We need a seal between a robot's rear service panel and its upright housing wall, in rain.

Take the panel's centre as datum. The panel is a flat plate of 256 × 136 with corners of 6. The wall's opening behind it is 216 × 96. Ten spacers, 8 across and 2 high, are fixed to the panel and bear on the wall when its screws are tight. The screws pass through the spacers and the wall into the housing, and have neutral silicone under their heads. They stand at x = ±119 with y = 0 and ±59, and at x = ±40 with y = ±59. The seal stays on the panel when that is taken off, and has to recover for the next closing. 150 a year.

The spacers fix the closed gap at 2 mm. Closed-cell foam of 3 mm is then squeezed by a third, however hard the screws are turned, and can spring back.

The outline is the panel's own. An inner window of 220 × 100 leaves a frame 18 mm wide, with its edge 2 mm back from the wall's opening, so foam doesn't bulge into the way. The spacers stand in the middle of that width. In holes of 8.2 they have 4.9 mm of foam on either side, which keeps water at the panel's edge away from the screws. Water that gets in under a screw's head doesn't meet the foam: it runs through the spacer and the wall's hole into the housing. Only the silicone under the heads stops it, and that has to be put on afresh at each closing.

It is cut from sheet in one piece with a steel-rule die, so there are no joints at the corners to leak. The sheet has adhesive on one face, which holds the seal on the panel; the face towards the wall is bare.

The part in OpenSCAD (millimetres):

```openscad
// Panel gasket.

$fn = 96;

FOAM = 3;

PANEL = [256, 136];
PANEL_SEAL_W = 18;
PANEL_SPACER_D = 8;
PANEL_HOLES = [
    for (s = [1, -1], p = [[-119, 59], [-40, 59], [40, 59], [119, 59], [119, 0]]) s * p
];

corner_r = 6;
d = PANEL_SPACER_D + 0.2;
window = [PANEL[0] - 2 * PANEL_SEAL_W, PANEL[1] - 2 * PANEL_SEAL_W];

module pad(size, r) {
    offset(r = r)
        square([size[0] - 2 * r, size[1] - 2 * r], center = true);
}

linear_extrude(height = FOAM)
    difference() {
        pad(PANEL, corner_r);
        pad(window, corner_r);
        for (p = PANEL_HOLES)
            translate(p)
                circle(d = d);
    }
```
